A small quadcopter's battery, 43 × 25 × 8 mm, lies crosswise below a deck, its underside 8.5 mm above the floor. The part carries it from below, closes both ends of its bay, and must drop away by hand when the battery is changed, without a joint that wears. Heights from the floor, x from the middle: the 2.5 mm deck lies at z = 20.5 to 23, with slots 5.2 × 2.6 mm at x = ±24.2. On top of it go two loose rings, 2.5 mm thick, each with a 5.2 × 2.6 mm slot across a 3.5 mm bore. A 2.5 mm upright frame crosses at x = 0, its lower edge at z = 2 and slotted from below up to z = 5.5. The inner faces of the side beams stand at x = ±28.75, and their lower edges at z = 17.5. In a hard landing the battery presses down with 40 N, in the worst case all on this part. 20,000 are needed a year, for dry indoor use.

The shape is a U in 2.5 mm laser-cut MDF, 43.4 mm wide inside, which leaves the battery 0.2 mm at each end. A press fit would wear with every change, so the two tabs are keys: a head 5 mm wide on a neck 2.5 mm wide. The ring drops over the head and is turned a quarter. The neck's corners measure 3.54 mm across, just over the 3.5 mm bore, so the ring clicks and stays; how many changes that click lasts has to be tested. The neck follows each batch's measured thickness, and the bore has to follow it too: a bore left at 3.5 mm suits only 2.5 mm sheet, and at 2.4 mm the corners measure 3.39 mm and pass it without a click. The rings' designer is therefore asked to make the bore 1.4 times the measured thickness, which is 3.36 mm in 2.4 mm sheet. Each neck carries 20 N on 6.25 mm², 3.2 MPa, plus what the uprights add by prying against the deck.

The crossing frame needs a slot in the middle, 2.6 mm wide and 3 mm deep, and that leaves 3.5 mm of the 6.5 mm beam. As a simple beam hung from its tabs it would see 20 × (24.2 − 10.75) = 269 N·mm, or 53 MPa, more than thin MDF stands. The 6.8 mm wide uprights, shouldered against the deck, have to hold the ends stiff and take part of that moment. A load test must prove it.

The part in CadQuery (millimetres):

```python
"""Cross hanger. Closes both ends of the bay and carries the battery. With the lock rings turned and lifted off it drops out, and the battery slides out under a side beam.

Drawn lying flat: y is the height from the floor, and z runs through the sheet's thickness."""

import cadquery as cq

SHEET = 2.5                     # MDF, every wooden piece; set to each batch's measured thickness
LIGHT_GRIP = 0.04               # by which the heads pinch the rings against the deck
PLAY, MOUTH = 0.1, 0.4          # of a sliding fit; radius at the mouth of the middle slot
EASED = SHEET + PLAY
DECK_Z = 20.5
DECK_TOP = DECK_Z + SHEET
BATTERY = (43, 25, 8)           # LiPo 802540 with its protection circuit
BAY_PLAY = 0.2
HANGER_LOW, HANGER_LAP, BAY_Z = 2, 5.5, 8.5      # the cross hanger passes under the crossing frame and carries it
CROSS_HALF = 28.5
KEY_HEAD, KEY_NECK = 5, SHEET   # the cross hanger's tabs stand through the deck and take the lock rings, whose bore must be 1.4 * SHEET
CROSS_TAB = BATTERY[0] / 2 + BAY_PLAY + KEY_HEAD / 2


def both_halves(corners):
    """The corners of the right half, and their mirror image."""
    return [*corners, *((-x, *rest) for x, *rest in reversed(corners))]


bay, lap = BATTERY[0] / 2 + BAY_PLAY, EASED / 2
head_z = DECK_TOP + SHEET - LIGHT_GRIP


def key(side):
    """One side of a tab: neck for the ring, and a head whose eased corners ride up on it."""
    head, neck = CROSS_TAB + side * KEY_HEAD / 2, CROSS_TAB + side * KEY_NECK / 2
    return [(head, DECK_TOP - PLAY, 0.2), (neck, DECK_TOP - PLAY), (neck, head_z), (head, head_z, 0.2), (head, head_z + SHEET, 1)]


# corners (x, y) or (x, y, radius)
corners = both_halves([(CROSS_HALF, HANGER_LOW, 3), (CROSS_HALF, DECK_Z), (CROSS_TAB + KEY_HEAD / 2, DECK_Z), *key(1), *key(-1)[::-1],
                       (bay, BAY_Z, 1.5), (lap, BAY_Z, MOUTH), (lap, HANGER_LAP)])

result = cq.Workplane("XY").polyline([c[:2] for c in corners]).close().extrude(SHEET)
for x, y, radius in (c for c in corners if len(c) > 2):
    result = result.edges(cq.selectors.NearestToPointSelector((x, y, SHEET / 2))).fillet(radius)
```
